- Links a straight-moving piston rod to the tail of a rocking door arm.
- On the arm: a hardened Ø10 cross pin between two side bars 56 mm apart. Datum: the pin's axis.
- On the rod: a steel end 17 mm wide, centred between the bars, with a window 14.1 mm long in the direction of thrust and 20.5 mm high.
- Over the stroke the pin turns 9.6° and rises 1.8 mm in the window.
- Thrust: up to 549 N pulling and 440 N pushing, a few times an hour.
- No grease, and no metal rubbing on metal: wafers are near.
- 400 a year; it should need no fastener of its own.

Two motions meet here, so the part gets two kinds of face: a round bore that turns on the pin, and two flats that slide in the window. Acetal runs dry on steel and sheds no metal.

It is turned and drilled from 16 mm rod, then two flats are milled 14 mm apart, which leaves 0.1 mm of play in the window. The rounded ends measure 16 mm, so there is 2.25 mm free above and below for the 1.8 mm rise. Each flat is 7.7 mm high and bears on the rod end's 17 mm width: 549/(7.7 x 17) = 4.2 MPa, modest for acetal.

The bore is 10.1 mm, leaving just under 2 mm of wall behind each flat. That wall is only squeezed between pin and window.

At 55 mm long the shoe nearly fills the space between the side bars. They keep it in place, and no clip or screw is needed.

CAD program (CadQuery, mm):

```python
"""Knuckle shoe. Turns on the arm's pin and slides on its flats in the door knuckle, so that no metal rubs on metal."""

import cadquery as cq

ARM_PIN_D = 10
ARM_HALF = 40
ARM_BAR = 12
SHOE_D, SHOE_FLATS, SHOE_BORE, SHOE_L = 16, 14, ARM_PIN_D + 0.1, 2 * (ARM_HALF - ARM_BAR) - 1

shoe = (
    cq.Workplane("XY")
    .circle(SHOE_D / 2)
    .circle(SHOE_BORE / 2)
    .extrude(SHOE_L)
    .intersect(cq.Workplane("XY").rect(SHOE_FLATS, 2 * SHOE_D).extrude(SHOE_L))
)

result = shoe
```
